To set the height of a telescopic strut, a hand-pulled pin drops into one of a row of 4.5 mm holes in a tube of 23 mm outside diameter and 1 mm wall; 400 pins are needed a year, for dusty, wet sites. Going outward from the tube's axis, the pin's housing has a bore of 8.3 mm to a step at 17.4 mm, then 7 mm to 21.7 mm, then 5.3 mm to its outer face at 23.5 mm, where a knob with a blind M4 thread 10 mm deep comes to rest. A coil spring of 5.5 mm inside and 6.5 mm outside diameter sits in the 7 mm bore and pushes the pin inward, the pull is 2.8 mm, and the pin holds up 50 N across its tip.

The tip is 4 mm in diameter, so 50 N makes only 4 MPa of shear. I turn the pin from 303 stainless bar, which needs no plating on wet sites.

The tip ends 9.5 mm from the tube's axis, 1 mm past the wall's inner face, so its 0.5 mm chamfer carries no load. Pulled 2.8 mm, it clears the tube by 0.8 mm.

An 8 mm collar takes the spring's push and meets the housing's step at the end of the pull. The 5 mm stem guides the spring and ends in a shoulder at 23.5 mm. The knob is tightened against that shoulder, so the tip's depth doesn't depend on how far the thread is screwed in. A relief 1.5 mm wide lets the M4 thread finish clear of the shoulder.

The part in CadQuery (millimetres):

```python
"""Lock plunger. Its spring drops it into the next hole of the inner tube; the knob pulls it out. The knob is tightened on its shoulder, which sets how deep it goes."""

import cadquery as cq

KNOB_X = 23.5
PLUNGER_D = 4
PLUNGER_TIP = 9.5
PLUNGER_COLLAR = (8, 12.1, 14.6)
PLUNGER_THREAD = 8.5
PLUNGER_STEM, PLUNGER_RELIEF = 5, (3, 1.5)  # the stem ends in the shoulder that the knob is tightened on


def turned(*corners):
    """A turned piece, from the (radius, z) corners of its half section."""
    return cq.Workplane("XZ").polyline(corners).close().revolve(360, (0, 0, 0), (0, 1, 0))


r, stem, (collar, start, end), top = PLUNGER_D / 2, PLUNGER_STEM / 2, PLUNGER_COLLAR, KNOB_X + PLUNGER_THREAD
relief, relief_end = PLUNGER_RELIEF[0] / 2, KNOB_X + PLUNGER_RELIEF[1]

result = turned(
    (0, PLUNGER_TIP), (r - 0.5, PLUNGER_TIP), (r, PLUNGER_TIP + 0.5), (r, start), (collar / 2, start), (collar / 2, end),
    (stem, end), (stem, KNOB_X),
    (relief, KNOB_X), (relief, relief_end),  # the thread's relief
    (r, relief_end), (r, top - 0.5), (r - 0.5, top), (0, top),  # M4
)
```
